A service cart joins a car's two air-conditioning hoses to one pipe through two hand valves. This part holds the valves and the connections. Positions are from the centre of its front face, which lies against the inside of a sheet wall.

- **Hand valves:** in front, 28 mm to each side. M16 × 1 cartridges, threaded to 10 mm deep, with an O-ring 14 × 1.5 on a 14.4 mm neck and a 16.65 mm pilot above it. Their flat pads shut 19 mm deep.
- **Hoses:** in front, 72 mm to each side.
- **Gauges:** on top, 50 mm to each side, 14.5 mm back. Each reads its hose even when the valve is shut.
- **Common pipe:** middle of the back.
- Hoses, gauges and pipe have G1/8 studs, 7 mm long, with O-rings under their shoulders.
- **Wall:** 5.5 mm holes 51.5 mm to each side, 7.5 mm low, and one central, 7.5 mm high. The hoses pull on it.
- R134a and oil, vacuum to 25 bar.
- 2,000 a year.

Each gauge has to read its hose with the valve shut. So each side has its own gallery, 14.5 mm behind the face, which enters the valve chamber above its floor. The 4.5 mm seat in that floor opens into a common gallery 29 mm deep.

The block is milled from 6061-T6 bar, 182 × 44.45 × 25.4 mm. At 2,000 a year, bar needs no casting tool, and it has no casting pores between galleries.

The 6 mm galleries are drilled from the ends. The common one is drilled from one end only, so three plugs close them all. Each plug's O-ring gets a 16 mm spot face, because a sawn end would not seal.

The widest bore under pressure is the 16.8 mm O-ring gland, with 4.3 mm of wall: 2.5 MPa × 8.4 / 4.3 = 4.9 MPa. Its mouth opens to 17.6 mm to lead the fitted ring in.

Three M5 threads take the pull of the hoses. The outer two sit low, clear of the gauge ports.

The part in build123d (millimetres):

```python
"""Valve block. Each side's gallery joins its hose, gauge and chamber; the seats in the chambers' floors open into the common gallery."""

import math
from build123d import *

UP, DOWN, LEFT, RIGHT, FRONT, REAR = (0, 0, 1), (0, 0, -1), (-1, 0, 0), (1, 0, 0), (0, 1, 0), (0, -1, 0)
SIDES = (-1, 1)
CUT = Mode.SUBTRACT
G18 = (9.73, 0.907)
M16F = (16, 1)
M8F = (8, 1)
M3 = (3, 0.5)
M5 = (5, 0.8)
M6 = (6, 1)
RUN_OUT = 2
PORT_DEPTH = 8.5
CORE_D = {G18: 8.8, M16F: 15, M8F: 7, M3: 2.5, M5: 4.2, M6: 5}
GALLERY_D = 6
PASSAGE_D = 5
SPOT_D, SPOT_DEPTH = 16, 1  # a plug in a sawn end seals on a spot face, cut with its thread, to Ra 0.8
GLAND_D = 16.8
GLAND_DEPTH = 2.4
GLAND_MOUTH, GLAND_LEAD = 17.6, 30  # the lead-in that takes the fitted ring, 17.4 across
BLOCK_L = 182
BLOCK_DEPTH = 44.45
BLOCK_H = 25.4
HAND_X, TAP_X, SERVICE_X = 28, 50, 72
BLOCK_SCREWS, BLOCK_TAPPED = [(-51.5, -7.5), (0, 7.5), (51.5, -7.5)], 10  # hold the block to the wall, and take the pull of the hoses
SIDE_GALLERY, COMMON_GALLERY, SEAT_BORE = -14.5, -29, 4.5
SEAT_DEPTH = 19
BONNET_GLAND = 3.6
BONNET_THREAD = 12


def on(point, way=UP, across=None):
    """A place whose z points one way, and whose x points across."""
    return Plane(point, x_dir=across, z_dir=way).location


def block(xs, ys, zs, mode=Mode.ADD):
    with Locations((min(xs), min(ys), min(zs))):
        Box(*(abs(b - a) for a, b in (xs, ys, zs)), align=Align.MIN, mode=mode)


def span(size, middle=0):
    return middle - size / 2, middle + size / 2


def boss(d, length, *starts, way=UP, mode=Mode.ADD):
    with Locations(*(on(start, way) for start in starts or [(0, 0, 0)])):
        Cylinder(d / 2, length, align=(Align.CENTER, Align.CENTER, Align.MIN), mode=mode)


def drill(d, depth, *starts, way=UP):
    boss(d, depth, *starts, way=way, mode=CUT)


def tap(size, depth, *starts, way=UP):
    """A blind tapped hole, with the tap's run-out below it."""
    drill(size[0], depth, *starts, way=way)
    drill(CORE_D[size], depth + RUN_OUT, *starts, way=way)


def glands(mouths, way, depth=GLAND_DEPTH):
    """The O-ring glands of M16x1 cartridges, with their lead-ins."""
    drill(GLAND_D, depth, *mouths, way=way)
    with Locations(*(on(mouth, way) for mouth in mouths)):
        Cone(GLAND_MOUTH / 2, GLAND_D / 2, (GLAND_MOUTH - GLAND_D) / 2 / math.tan(math.radians(GLAND_LEAD)), align=(Align.CENTER, Align.CENTER, Align.MIN), mode=CUT)


def spot_faces(ports):
    for mouth, way in ports:
        drill(SPOT_D, SPOT_DEPTH, mouth, way=-Vector(way))


BLOCK_PORTS = [*(((s * SERVICE_X, 0, 0), REAR) for s in SIDES), *(((s * TAP_X, SIDE_GALLERY, BLOCK_H / 2), DOWN) for s in SIDES), ((0, -BLOCK_DEPTH, 0), FRONT)]
PLUG_X = BLOCK_L / 2 - SPOT_DEPTH
BLOCK_PLUGS = [((-PLUG_X, SIDE_GALLERY, 0), RIGHT), ((PLUG_X, SIDE_GALLERY, 0), LEFT), ((PLUG_X, COMMON_GALLERY, 0), LEFT)]
BLOCK_GALLERIES = (PLUG_X - HAND_X, PLUG_X - HAND_X, PLUG_X + HAND_X + 4)
BLOCK_PASSAGES = (-SIDE_GALLERY, -SIDE_GALLERY, BLOCK_H / 2, BLOCK_H / 2, BLOCK_DEPTH + COMMON_GALLERY)
BLOCK_CHAMBERS = [(s * HAND_X, 0, 0) for s in SIDES]

with BuildPart() as body:
    block(span(BLOCK_L), (-BLOCK_DEPTH, 0), span(BLOCK_H))
    spot_faces(BLOCK_PLUGS)
    glands(BLOCK_CHAMBERS, REAR, BONNET_GLAND)
    for d, depth in ((M16F[0], BONNET_THREAD), (CORE_D[M16F], SEAT_DEPTH), (SEAT_BORE, -COMMON_GALLERY)):
        drill(d, depth, *BLOCK_CHAMBERS, way=REAR)
    for (start, way), depth in zip(BLOCK_PLUGS, BLOCK_GALLERIES):
        drill(GALLERY_D, depth, start, way=way)
    for (start, way), depth in zip(BLOCK_PORTS, BLOCK_PASSAGES):
        drill(PASSAGE_D, depth, start, way=way)
    for start, way in BLOCK_PORTS + BLOCK_PLUGS:  # G1/8
        tap(G18, PORT_DEPTH, start, way=way)
    tap(M5, BLOCK_TAPPED, *((x, 0, z) for x, z in BLOCK_SCREWS), way=REAR)

result = body.part
```
